1.5 million of these contacts are needed a year, 50 in each valve base. Each joins a circuit board to the edge of the next one, at 24 V, with 67 mA on a coil line and up to 2.1 A on the common. Measured from the rear face of the plastic housing, a groove 1.45 mm wide, 0.3 mm high and 1.2 mm deep holds the contact, its inner side 0.9 mm from the mid-plane. In front of it the chamber is 1.2 mm wide, reaches 2.05 mm from the mid-plane and is 9.5 mm deep. The mating board, 1.6 mm thick and centred on the mid-plane, comes to 6.4 mm from the rear face; its edge is bevelled on both faces, 0.6 mm long and 0.35 mm deep. Behind the housing the contact is soldered to the face of its own board, which may be up to 1.8 mm thick. It must press with at least 0.5 N.

At this number the contact has to come off a progressive die. It is phosphor bronze strip, 0.3 mm thick to suit the groove, plated with gold over nickel so that a light force is enough.

Small barbs on the shank bite 0.07 mm into each side of the groove. From there a leaf 0.9 mm wide runs forward, bends 15° inward and turns out again, so its crown lies about 0.39 mm from the mid-plane. The mating board's face is at 0.8 mm and lifts it 0.41 mm.

The crown is 7.1 mm from the grip. With I = 0.9 × 0.3³ / 12 = 0.0020 mm⁴, the force is 3 × 110,000 × 0.0020 × 0.41 / 7.1³ = 0.76 N, and the stress at the grip about 400 MPa. The tip turns outward to lead the board in. The solder tail is flared 25° to slide over its own board. Heating at 2.1 A is to be tested.

CAD program (build123d, mm):

```python
"""Link contact. Flared tail, barbed shank and spring leaf, along y on z = 0; positive bends turn up.

The housing's rear face is at y = 1.4 and the mid-plane at z = -0.9, so up is outward.
"""

from build123d import *

BARB_L, BARB_BITE = 1.2, 0.07
BARB = [(0, 0), (0, BARB_L / 3), (BARB_BITE, BARB_L / 3), (0, BARB_L)]  # a tooth on each edge of a contact's shank bites into its housing
CONTACT_W, CONTACT_T, CONTACT_R, SHANK_W = 0.9, 0.3, 0.9, 1.45
CONTACT_LEGS, CONTACT_BENDS = [7.5, 1.7, 0.3], [-15, 55]  # the mating board lifts each leaf by 0.41, for 0.76 N
CONTACT_TAIL = 1.4
FLARE = 0.3
FLARE_ANGLE = 25
CONTACT_SHANK = [(SHANK_W / 2 + x, CONTACT_TAIL + y) for x, y in BARB]


def both_sides(half):
    """The right half of an outline, and its mirror image."""
    return half + [(-x, y) for x, y in half[::-1]]


r = CONTACT_R + CONTACT_T / 2
with BuildPart() as contact:
    with BuildSketch(Plane.YZ):
        with BuildLine():
            leg, heading = Line((0, CONTACT_T / 2), (CONTACT_LEGS[0], CONTACT_T / 2)), 0
            PolarLine(JernArc(leg @ 0, (-1, 0), r, -FLARE_ANGLE) @ 1, FLARE, 180 - FLARE_ANGLE)
            for angle, length in zip(CONTACT_BENDS, CONTACT_LEGS[1:]):
                heading += angle
                leg = PolarLine(JernArc(leg @ 1, leg % 1, r, angle) @ 1, length, heading)
        trace(line_width=CONTACT_T)
    extrude(amount=CONTACT_W / 2, both=True)
    with BuildSketch():
        Polygon(*both_sides(CONTACT_SHANK), align=None)
    extrude(amount=CONTACT_T)

result = contact.part
```
